This is the removable front cover of a driverless pallet truck, over its nose and deck. Tooling money is short; 300 are needed a year.

x runs forward from the rear hood's front edge, y from the centre line, z from the floor.
- It continues the hood: top at z = 462, sides at y = ±377.5, 45° bevels 48.5 mm wide.
- It stays behind the bumper's face at x = 298 and above the skirt at z = 55.
- A scanner sits at x = 95. Its body reaches z = 474; its 84 mm square head goes on up through the cover.
- A bonded panel shows through an opening up to 500 mm wide, from z = 214 over the nose to x = 113 on the deck. A 12 mm light line runs 8 mm below it.
- Doors fill the sides up to z = 392, ending at x = 223 at z = 85 and x = 195 at the top.
- Charging contacts need a free way, y = ±190, up to z = 130.

An injection mould this size costs too much for 300 a year, so the shell is vacuum formed from ABS, drawn 4 mm thick, and all edges and openings are routed.

Forming needs draft on every face. Pulled straight up, the front would have 4.5°; pulled forward, the deck would have none. The tool therefore leaves at 36°, forward and up, which frees both generously. The sides lean 3° to that direction.

The scanner's body stands higher than the deck's underside, so the deck rises 18 mm in a mound and clears it by 2 mm. The mound's slopes are 30°. Its rear slope keeps 6° of draft; at more than 36° it would lock onto the tool. An 88 mm square hole leaves 2 mm round the scanner's head.

The front's lower edge, at z = 85, lies 12 mm behind the bumper's face, so the bumper touches first. The nose has a 62 mm radius, over which the panel's opening runs on into the deck.

The part in CadQuery (millimetres):

```python
"""Shell. Here the hood's front edge is at x = 159, so every x is 159 more than in the brief; y and z are the same."""

import math
import cadquery as cq

LENGTH = 1657
WIDTH = 785
SIDES = (-1, 1)
LEFT = (0, 1, 0)
PLATE = 12
FORK_L = 1200
NOSE_X = LENGTH - FORK_L
DECK_Z = 462
BUMPER_T = 15
BODY_Y = WIDTH / 2 - BUMPER_T
HOOD_X, CREASE_Y = 159, 329
SHELL_X, SHELL_Z, SHELL_T, FRONT_X, LEAN, NOSE_R, CREASE_R = HOOD_X + 1, 85, 4, 445, 4.5, 62, 12
PULL, SIDE_DRAFT = 36, 3  # the forming tool leaves forward and up
NOTCH_Y, NOTCH_TOP_Y, NOTCH_Z = 268, 203, 130
MOUND_X, MOUND_L, MOUND_W, MOUND_H, MOUND_SLOPE, LIDAR_HOLE = 254, 172, 184, 18, 30, 88
WINDOW_X, WINDOW_Y, WINDOW_LOW_Y, WINDOW_Z, WINDOW_KNEE, WINDOW_R = 272, 250, 228, 214, 392, 60
LINE_GAP = 8
LINE_W = 12
LINE_TOP = 303
DOOR_TOP = 392
DOOR_FOOT_X = 382
DOOR_HEAD_X = 354
DOOR_R = 45
TAN_HALF = math.tan(math.radians(22.5))


def sin(degrees):
    return math.sin(math.radians(degrees))


def cos(degrees):
    return math.cos(math.radians(degrees))


def tan(degrees):
    return math.tan(math.radians(degrees))


def both_halves(half):
    """An outline that is symmetric about its first axis, from the half on the plus side."""
    return [(u, -v) for u, v in half] + half[::-1]


def across(half):
    """An outline that is symmetric about its second axis, from the half on the plus side."""
    return half + [(-u, v) for u, v in half[::-1]]


def front_x(z):
    """The shell's leaning front."""
    return FRONT_X - (z - SHELL_Z) * tan(LEAN)


def slope(z):
    return z / cos(LEAN)


def outline(points, radii=None):
    """A polygon whose corners, by their number, are rounded."""
    sketch = cq.Sketch().polygon([*points, points[0]])
    for k, radius in (radii or {}).items():
        corner = cq.selectors.NearestToPointSelector((*points[k], 0))
        sketch = sketch.reset().vertices(corner).fillet(radius)
    return sketch.reset()


def prism(sketch, view, start, end):
    """Extrudes a sketch on a plane, from one offset to another."""
    return view.workplane(offset=start).placeSketch(sketch).extrude(end - start)


TOP_VIEW, SIDE_VIEW = cq.Workplane("XY"), cq.Workplane("XZ")
# the shell's front: x across, y up the slope from the floor
FRONT_VIEW = cq.Workplane(cq.Plane((front_x(0), 0, 0), LEFT, (cos(LEAN), 0, sin(LEAN))))


def nose_profile(inset, back, foot):
    """The body's side view, so far inside the shell's skin: front, round nose and deck."""
    top, shift = DECK_Z - inset, inset / cos(LEAN)
    return [(back, foot), (front_x(foot) - shift, foot), (front_x(top) - shift, top), (back, top)]


def side_plane(side):
    """The shell's side, which leans in along the way that the forming tool leaves."""
    normal = (cos(PULL) * sin(SIDE_DRAFT), side * cos(SIDE_DRAFT), sin(PULL) * sin(SIDE_DRAFT))
    return cq.Plane((SHELL_X, side * BODY_Y, DOOR_TOP), normal=normal)


def shell_form(inset):
    """The solid that the shell wraps, running on past its rear and lower edges; with inset, the room inside it."""
    back, foot, band = 0, -60, NOSE_R - 6
    crease = CREASE_Y - inset * TAN_HALF
    profile = outline(nose_profile(inset, back, foot), {2: NOSE_R - inset})
    form = prism(profile, SIDE_VIEW, -crease - band, crease + band)
    form = form.faces("<Y or >Y").edges("not(<X or <Z)").chamfer(band)

    for side in SIDES:
        form = form.cut(cq.Workplane(side_plane(side)).workplane(offset=-inset).rect(2000, 2000).extrude(200))
    start, pull = cq.Vector(SHELL_X, 0, DOOR_TOP), cq.Vector(cos(PULL), 0, sin(PULL))
    form = form.cut(cq.Workplane(cq.Plane(start, normal=pull)).workplane(offset=-45).rect(2000, 2000).extrude(-1000))

    def is_crease(edge):
        y0, y1 = edge.startPoint().y, edge.endPoint().y
        center = edge.Center()
        return (
            min(abs(y0), abs(y1)) > crease - 1
            and abs(y0 - y1) < 15
            and center.z > foot + 1
            and (center - start).dot(pull) > -44
        )

    form = form.edges().filter(is_crease).fillet(CREASE_R - inset)

    # the mound round the deck lidar
    shrink = 2 * inset * tan(MOUND_SLOPE / 2)
    run = 2 * MOUND_H / tan(MOUND_SLOPE)
    base = cq.Sketch().rect(MOUND_L - shrink, MOUND_W - shrink).vertices().fillet(12)
    top = cq.Sketch().rect(MOUND_L - shrink - run, MOUND_W - shrink - run).vertices().fillet(8)
    mound = (
        cq.Workplane("XY", origin=(MOUND_X, 0, DECK_Z - inset))
        .placeSketch(base, top.moved(cq.Location(cq.Vector(0, 0, MOUND_H))))
        .loft(ruled=True)
    )
    return form.union(mound)


def window_outline(grow, top):
    """The nose window on the front plane, or a line so far outside it."""
    knee = (WINDOW_Y + grow, slope(WINDOW_KNEE))
    return outline(
        across([(WINDOW_LOW_Y + grow, slope(WINDOW_Z) - grow), knee, (knee[0], top)]),
        {0: WINDOW_R + grow, 5: WINDOW_R + grow},
    )


def green_line():
    """The green line under the window."""
    top = slope(LINE_TOP)
    below = outline(across([(WIDTH / 2, 0), (WIDTH / 2, top)]))
    return (
        prism(window_outline(LINE_GAP + LINE_W, 2 * DECK_Z), FRONT_VIEW, -PLATE, 1)
        .cut(prism(window_outline(LINE_GAP, 2 * DECK_Z), FRONT_VIEW, -PLATE - 1, 2))
        .intersect(prism(below, FRONT_VIEW, -PLATE - 1, 2))
        .faces(">Z")
        .edges("not |Y")
        .fillet(4)
    )


def deck_window():
    """The window's part in the deck, which runs round the mound."""
    nose, neck = MOUND_X + MOUND_L / 2 + 2, MOUND_W / 2 + 2
    return outline(
        both_halves([(NOSE_X, WINDOW_Y), (WINDOW_X, WINDOW_Y), (WINDOW_X, neck), (nose, neck)]),
        {1: 6, 6: 6, 2: 6, 5: 6, 3: 14, 4: 14},
    )


def door_opening():
    foot_x = DOOR_FOOT_X + SHELL_Z * (DOOR_FOOT_X - DOOR_HEAD_X) / (DOOR_TOP - SHELL_Z)
    return outline([(0, 0), (foot_x, 0), (DOOR_HEAD_X, DOOR_TOP), (0, DOOR_TOP)], {2: DOOR_R})


def notch_outline():
    """The way for the charging contacts; its slanted sides run on below the shell."""
    return outline(
        across([(2 * NOTCH_Y - NOTCH_TOP_Y, slope(2 * SHELL_Z - NOTCH_Z)), (NOTCH_TOP_Y, slope(NOTCH_Z))]),
        {1: 20, 2: 20},
    )


lidar_hole = (
    cq.Workplane("XY", origin=(MOUND_X, 0, DECK_Z))
    .rect(LIDAR_HOLE, LIDAR_HOLE)
    .extrude(MOUND_H + 1)
    .edges("|Z")
    .fillet(8)
)

shell = (
    shell_form(0)
    .cut(shell_form(SHELL_T))
    .intersect(
        cq.Workplane("XY", origin=(SHELL_X, 0, SHELL_Z)).box(LENGTH, 2 * WIDTH, LENGTH, centered=(False, True, False))
    )
    .cut(prism(door_opening(), SIDE_VIEW, -WIDTH, WIDTH))
    .cut(prism(notch_outline(), FRONT_VIEW, -PLATE, 1))
    .cut(prism(window_outline(0, 2 * DECK_Z), FRONT_VIEW, -NOSE_R, 1))
    .cut(green_line())
    .cut(prism(deck_window(), TOP_VIEW, DECK_Z - NOSE_R / 2, DECK_Z + 1))
    .cut(lidar_hole)
)

result = shell
```
